- Closes an oil-filled differential, centres its drive gear and carries one of its two bearings.
- Datum: the point on the axis where the bevel gears' cones meet; heights run outward.
- Case: 36 mm outside, 26 mm bore, rim at 8 mm, four M3 threads on a 31 mm circle.
- Drive gear: 22 mm bore, seated at 11 mm, back face at 15 mm; its screws run on through the lid into the case.
- Bearing: 15 x 24 x 5 mm, from 17 to 22 mm; its inner ring turns with the lid.
- Inside: a bevel gear with an 11.8 mm boss up to 11 mm, thrusting on a 12 x 18 mm hardened shim at 8 mm.
- A 7.95 mm output shaft leaves through the middle and turns slowly against the lid.
- Up to 9.6 N m at the gear, and up to 9,500 rpm. No oil may leak.
- 600 a year.

Everything here shares one axis, so the lid is turned from bar, and only its four 3.2 mm screw holes need a jig. I choose 7075-T6 because the thin bearing journal takes a press fit and the flange is clamped hard.

A 25.95 mm spigot enters the case, and a 3 mm flange is trapped between case and gear. The screws clamp all three, so 9.6 N m puts about 155 N on each. A 21.97 mm pilot, 4 mm long, centres the gear.

The journal is 15.006 mm, a light press for the inner ring, against a 17.5 mm shoulder. Around the shaft bore it still has 3.5 mm of wall.

Two O-rings hold the oil. One lies in the spigot, in a groove with a 24.4 mm floor, which squeezes its 1 mm cord by a fifth. The other sits round the output shaft in a 10.5 mm room, beyond the 12 mm recess for the gear's boss.

The part in build123d (millimetres):

```python
"""Differential lid."""

from math import cos, radians, sin
from build123d import *

RUN = 0.05  # play of a running fit, off the shaft
LEAD_IN = 0.4
BEARINGS = {"6901": (12, 24, 6, 15.8), "6802": (15, 24, 5, 17.9), "698": (8, 19, 6, 11.5), "686": (6, 13, 5, 8.2)}  # bore, outside, width, inner ring
DIFF_D = 36
DIFF_BORE = 26
SPIGOT_AT = 4.8
LID_AT = 8
GEAR_AT = 11
GEAR_BACK = 15
GEAR_PILOT = 22
DIFF_BEARING = 17
DIFF_END = 22
LID_SEAL_AT = 6.25
LID_GROOVE = (1.3, 24.4)
DIFF_SCREWS = [(15.5 * cos(radians(a)), 15.5 * sin(radians(a))) for a in (45, 135, 225, 315)]
OUTPUT_D = 8
DOWN = (Align.CENTER, Align.CENTER, Align.MAX)


def section(*points):
    """Half a round piece as (radius, z); a third number is the radius of the arc that ends there, + counter-clockwise."""
    with BuildSketch(Plane.XZ) as sketch:
        with BuildLine():
            for a, b in zip(points, [*points[1:], points[0]]):
                RadiusArc(a[:2], b[:2], -b[2]) if len(b) > 2 else Line(a[:2], b[:2])
        make_face()
    return sketch.sketch


def holes(places, d, depth):
    with Locations(*places):
        Cylinder(d / 2, depth, align=DOWN, mode=Mode.SUBTRACT)


def on_top(points, z):
    return [Pos(x, y, z) for x, y in points]


def diff_hub(s):
    """From the shoulder outward to the journal of a 6802 bearing, then back through the bore, O-ring room and side gear's recess."""
    journal = (BEARINGS["6802"][0] + 0.006) / 2  # k5
    return [(r, s * z) for r, z in ((8.75, DIFF_BEARING), (journal, DIFF_BEARING), (journal, DIFF_END - LEAD_IN), (7.1, DIFF_END), (OUTPUT_D / 2, DIFF_END),
                                    (OUTPUT_D / 2, GEAR_AT + 2), (5.25, GEAR_AT + 2), (5.25, GEAR_AT + 0.1), (6, GEAR_AT + 0.1), (6, LID_AT))]


r, pilot, spigot, floor = DIFF_D / 2, GEAR_PILOT / 2 - 0.015, (DIFF_BORE - RUN) / 2, LID_GROOVE[1] / 2
low, high = (LID_SEAL_AT + s * LID_GROOVE[0] / 2 for s in (-1, 1))
with BuildPart() as part:
    revolve(section((10.8, SPIGOT_AT), (spigot - 0.3, SPIGOT_AT), (spigot, SPIGOT_AT + 0.3), (spigot, low), (floor, low), (floor, high), (spigot, high), (spigot, LID_AT), (r, LID_AT), (r, GEAR_AT),
                    (pilot, GEAR_AT), (pilot, GEAR_BACK - LEAD_IN), (pilot - LEAD_IN, GEAR_BACK), (8.75, GEAR_BACK), *diff_hub(1), (10.8, LID_AT)))
    holes(on_top(DIFF_SCREWS, GEAR_AT), 3.2, GEAR_AT - LID_AT)

result = part.part
```
